Two speakers sit behind the grille at the front of the robot's base, and they need a common mount on the floor plate.

Datum: the plate's top, on the centre line, directly under the plane where the speakers' rims seat. The speakers face forward, with their magnets behind that plane. Their axes are 44 mm to each side and 93 mm up. Each has a 52 mm rim, a 44 mm cone, and two ears 2 mm thick with M3 holes 31 mm above and below the axis. The magnets are 32 mm across and end 24 mm behind the datum. Each speaker weighs 70 g.

The plate has two M4 threads, 18 mm to each side and 18 mm behind the datum. The outer shell's inside comes within 10 mm ahead of the datum at 74 mm to the side, and a rib on it within 4 mm at 76 mm. A plug holder, 24 × 8 mm, will be stuck on the mount's front, 26 mm up on the centre line.

Expect buzz and floor vibration; all the screws here carry a locking patch. 1,000 a year.

One bent sheet carries both speakers, which fixes their spacing and leaves a single piece to screw down. It is 3 mm steel, laser cut and bent once. In 3 mm, an M3 thread has six turns, so the speakers screw straight into the sheet from behind without nuts.

The upper panel is 148 × 76 mm, centred on the speaker axes. Two 46 mm openings clear the cones and leave the 52 mm rims a 3 mm seat all round. The panel's front lies 3 mm ahead of the datum, which leaves 7 mm to the shell and 2 mm to its ribs at the corners.

Below the panel a web 60 mm wide runs down to the foot. It gives the plug holder a flat face. The foot turns back under the speakers, where its two 4.5 mm holes meet the plate's threads and a driver reaches them from above. Zinc plating protects it near the wet floor.

The model, in build123d:

```python
"""Speaker bracket, drawn where it stands in the robot: z = 0 is the floor, and the front is -y. The brief's datum is at (0, -212, 46)."""

from build123d import *

GRILLE_Z = 139
THICK = 5
STOUT = 3
PLATE_Z = 41
PLATE_TOP = PLATE_Z + THICK
SPEAKER_X, SPEAKER_Y, SPEAKER_EAR, SPEAKER_FOOT = 44, -212, 31, (18, -194)
CLEAR = {3: 3.4, 4: 4.5, 5: 5.5, 6: 6.6}                    # ISO 273 medium
SIDES = (-1, 1)


def facing(at, way):
    """A place whose z points along way."""
    return Plane(at, z_dir=way).location


def bent(plane, corners, t, width):
    """A strip t thick on the left of a line of corners, bent to an inner radius of t, centred on the plane."""
    corners = [Vector(c) for c in corners]
    lefts = [Vector(0, 0, 1).cross(b - a).normalized() for a, b in zip(corners, corners[1:])]
    pairs = list(zip([lefts[0], *lefts], [*lefts, lefts[-1]]))
    far = [c + (a + b) * t / (1 + a.dot(b)) for c, (a, b) in zip(corners, pairs)]
    with BuildPart() as p:
        with BuildSketch(plane) as s:
            Polygon(*corners, *far[::-1], align=None)
            for near, other, (a, b) in list(zip(corners, far, pairs))[1:-1]:
                inner, outer = (other, near) if a.cross(b).Z > 0 else (near, other)
                fillet(s.vertices().sort_by_distance(inner)[0], t)
                fillet(s.vertices().sort_by_distance(outer)[0], 2 * t)
        extrude(amount=width / 2, both=True)
    return p.part


SPEAKER_SPOTS = [(side * SPEAKER_FOOT[0], SPEAKER_FOOT[1]) for side in SIDES]


def speaker_threads():
    return [facing((side * SPEAKER_X, SPEAKER_Y, GRILLE_Z + up * SPEAKER_EAR), (0, 1, 0)) for side in SIDES for up in SIDES]


front = SPEAKER_Y - STOUT
with BuildPart() as p:
    add(bent(Plane.YZ, [(front, GRILLE_Z), (front, PLATE_TOP), (SPEAKER_FOOT[1] + 10, PLATE_TOP)], STOUT, 2 * SPEAKER_FOOT[0] + 24))
    with BuildSketch(Plane.XZ.offset(-SPEAKER_Y)):
        with Locations((0, GRILLE_Z)):
            RectangleRounded(2 * SPEAKER_X + 60, 2 * SPEAKER_EAR + 14, 6)
    extrude(amount=STOUT)
    with Locations([facing((side * SPEAKER_X, SPEAKER_Y, GRILLE_Z), (0, 1, 0)) for side in SIDES]):
        Hole(23, 2 * STOUT)
    with Locations(speaker_threads()):
        Hole(3 / 2, 2 * STOUT)
    with Locations([(x, y, PLATE_TOP) for x, y in SPEAKER_SPOTS]):
        Hole(CLEAR[4] / 2, 2 * STOUT)

result = p.part
```
